- Drives the upright shaft that turns a dough mixer's bowl. Two XPZ V-belts come from a pulley of 80 mm datum diameter, and the shaft should run at 0.4 times that pulley's speed.
- Datum: the shaft's axis and its 30 mm shoulder, on which this part sits.
- Shaft above the shoulder: 25 mm across, 49 mm long, with a key 8 × 7 × 32 centred 25 mm up and 3 mm proud. A 38 mm end cap with an M10 screw clamps from above and must not touch the shaft.
- Belt centres 30 and 42 mm above the shoulder.
- The nearest wall of the head is 111 mm from the axis.
- Torque 37.5 N m at worst, at up to 80 rpm.
- Dry and dusty; 500 a year, on a lathe that takes 250 mm.

A ratio of 0.4 asks for a 200 mm datum diameter, so the outside is 204 mm and clears the wall by 9 mm. Cut from solid steel, the blank would weigh about 13 kg. Cast in iron with four spokes, the finished wheel weighs about 3 kg.

The hub is 50 mm long, 1 mm more than the shaft's end, so the cap clamps the wheel. The rim is only 28 mm high and sits at the hub's upper end, where the belts run. This leaves a free length of hub for the chuck: it is turned first as a grip, then grooves and bore are cut in one setting and the keyway is broached.

Spokes of 26 × 12 mm see about 9.4 N m each, or 7 MPa. Some 6.7 mm of iron remains under the free groove. Faces inside the rim have 2 degrees of draft for the mould.

CAD program (OpenSCAD, mm):

```openscad
// Rear pulley, drawn upside down: z = 0 is the hub's upper end, and its face at z = 50 sits on the shaft's shoulder.

$fn = 96;
TURNED_FN = 192;
eps = 0.01;

HUB_H = 78;
SMALL_KEY_WIDTH = 8;
KEY_PLAY = 0.06;
KEYWAY_DEPTH = 3.3;
REAR_PULLEY = 200;
GROOVE_W = 8.5;
GROOVE_PITCH = 12;
GROOVE_EDGE = 8;
GROOVE_OVER = 2;
GROOVE_UNDER = 9;
BOWL_BELTS = 2;
SPOKE_T = 12;
CAST_DRAFT = 2;
TAKEOFF_H = 2 * GROOVE_EDGE + (BOWL_BELTS - 1) * GROOVE_PITCH;
PULLEY_HUB_H = HUB_H - TAKEOFF_H;
UPRIGHT_END = 25;

module keyed_bore(d, key_width) {
    cylinder(d = d, h = 400, center = true);
    translate([0, -(key_width + KEY_PLAY) / 2, -200])
        cube([d / 2 + KEYWAY_DEPTH, key_width + KEY_PLAY, 400]);
}

function groove_levels(top, count) =
    [for (k = [0:count - 1]) top - GROOVE_EDGE - k * GROOVE_PITCH];

// Corners of an SPZ section on this datum diameter.
module vee(datum, z, under, angle) {
    over = GROOVE_OVER + eps;
    inner_half = GROOVE_W / 2 - under * tan(angle / 2);
    outer_half = GROOVE_W / 2 + over * tan(angle / 2);
    polygon([
        [datum / 2 - under, z - inner_half],
        [datum / 2 + over, z - outer_half],
        [datum / 2 + over, z + outer_half],
        [datum / 2 - under, z + inner_half],
    ]);
}

function groove_angle(datum) = datum <= 80 ? 34 : 38;

module grooves(datum, top, count) {
    rotate_extrude($fn = TURNED_FN)
        for (z = groove_levels(top, count))
            vee(datum, z, GROOVE_UNDER, groove_angle(datum));
}

function polar(r, a) = r * [cos(a), sin(a)];

// Points along an arc; skip leaves out that many at each end.
function arc(centre, r, from, to, skip = 0, steps = 24) =
    [for (i = [skip:steps - skip]) centre + polar(r, from + (to - from) * i / steps)];

// Outline of the window between two spokes, drawn in by inset all round.
function window_outline(r_in, r_out, spoke_w, corner, inset) =
    let (
        r = corner - inset,
        near = r_in + corner,
        far = r_out - corner,
        a_near = asin((spoke_w / 2 + corner) / near),
        a_far = asin((spoke_w / 2 + corner) / far)
    )
    concat(
        arc(polar(far, a_far), r, -90, a_far),
        arc([0, 0], far + r, a_far, 90 - a_far, skip = 1),
        arc(polar(far, 90 - a_far), r, 90 - a_far, 180),
        arc(polar(near, 90 - a_near), r, 180, 270 - a_near),
        arc([0, 0], near - r, 90 - a_near, a_near, skip = 1),
        arc(polar(near, a_near), r, 180 + a_near, 270)
    );

module window(r_in, r_out, spoke_w, corner, h) {
    slope = tan(CAST_DRAFT);
    bottom = window_outline(r_in, r_out, spoke_w, corner, -eps * slope);
    upper = window_outline(r_in, r_out, spoke_w, corner, h * slope);
    n = len(bottom);
    polyhedron(
        points = concat(
            [for (p = bottom) [p[0], p[1], -eps]],
            [for (p = upper) [p[0], p[1], h]]
        ),
        faces = concat(
            [[for (i = [0:n - 1]) i]],
            [[for (i = [0:n - 1]) 2 * n - 1 - i]],
            [for (i = [0:n - 1]) [i, n + i, n + (i + 1) % n]],
            [for (i = [0:n - 1]) [i, n + (i + 1) % n, (i + 1) % n]]
        )
    );
}

// A cast wheel whose rim hangs from four spokes, turned on its faces and neck.
module spoked_wheel(rim_d, rim_t, rim_h, top, hub_d, spoke_w) {
    slope = tan(CAST_DRAFT);
    inner = rim_d / 2 - rim_t;
    under = top - SPOKE_T;
    edge = top - rim_h;
    rim = rim_d / 2;
    neck = hub_d / 2;

    difference() {
        rotate_extrude($fn = TURNED_FN)
            intersection() {
                offset(r = -4, $fn = 48) offset(delta = 4)
                    polygon([
                        [0, 0], [neck - slope * under, 0], [neck, under], [inner, under],
                        [inner + slope * (under - edge), edge], [rim, edge], [rim, top],
                        [neck, top], [neck, PULLEY_HUB_H], [0, PULLEY_HUB_H],
                    ]);
                // keeps the section on one side of the axis
                translate([0, -1]) square([rim + 1, PULLEY_HUB_H + 2]);
            }
        for (a = [45:90:315])
            translate([0, 0, under])
                rotate(a)
                    window(hub_d / 2 + 12, inner - 6, spoke_w, 10, SPOKE_T + 5);
    }
}

difference() {
    spoked_wheel(
        rim_d = REAR_PULLEY + 2 * GROOVE_OVER,
        rim_t = 18,
        rim_h = TAKEOFF_H,
        top = TAKEOFF_H,
        hub_d = 54,
        spoke_w = 26
    );
    grooves(REAR_PULLEY, TAKEOFF_H, BOWL_BELTS);
    keyed_bore(UPRIGHT_END, SMALL_KEY_WIDTH);
}
```
